A robot's chest carries a light that visitors should see from the front and from the side, and this is the window over it. It goes into a flat recess 3 mm deep whose corners, in mm from the light's centre, are (0, -38.4), (±33.3, -2.0), (±31.3, 11.1) and (±19.2, 22.2); in the recess's floor is an opening 34 mm wide, from 12 mm below the centre to 13 mm above it. Blue and red LEDs sit on a board 18 mm behind that floor and should blend to violet. It is used indoors, carries no load, and ten are needed a year.

To be seen from the side the lens must stand out of the chest. It is 10 mm thick: 3 mm sit in the recess and 7 mm stand proud, so its flanks glow too.

The outline follows the recess with about 0.3 mm less all round, which leaves room for the adhesive. The flat back rests on the floor around the LED opening, and that ledge is the bonding face. A 3 mm chamfer runs round the front, so its rim has no sharp edge to chip or catch a cloth. The chamfer alone would leave the lowest corner sharp: behind it, an 85° edge would stand 4 mm out of the chest. So that edge has a 1 mm radius. It takes 0.5 mm off the tip, and the adhesive fills the 0.9 mm that this leaves to the recess's corner.

Clear resin, tinted violet, lets both colours through but doesn't mix them: behind a clear back the LEDs would show as red and blue dots. So the whole back is sanded matte with 400 grit, and scatters their light; how evenly they blend is to be tried on the first piece.

Resin printing gives a clear solid block without a mould. The lens is built with its front upward, on the flat back: the bond later hides its rim, and the sanding takes the build plate's marks off the middle, where the light enters.

CAD program (FreeCAD, mm):

```python
"""Light lens, in the robot's coordinates: z is the height above the floor, and the front looks to -y.
The light's centre is at x = 0, z = 1276, and the recess's floor at y = -140."""

import FreeCAD as App
import Part
from FreeCAD import Vector

LIGHT = [(0, 1238), (33, 1274), (31, 1287), (19, 1298), (-19, 1298), (-31, 1287), (-33, 1274)]
LIGHT_Y = -143

points = [Vector(x, LIGHT_Y + 3, z) for x, z in LIGHT]
block = Part.Face(Part.makePolygon(points + points[:1])).extrude(Vector(0, -10, 0))

front_edges = [e for e in block.Edges if e.CenterOfMass.y < LIGHT_Y - 6]
lens = block.makeChamfer(3, front_edges)

# rounds the lowest corner, after the chamfer, which is wider than this radius
lowest_edge = [e for e in block.Edges if e.CenterOfMass.z < LIGHT[0][1] + 1]
outline = block.makeFillet(1, lowest_edge)
lens = lens.common(outline).removeSplitter()

result = lens
Part.show(result)
```
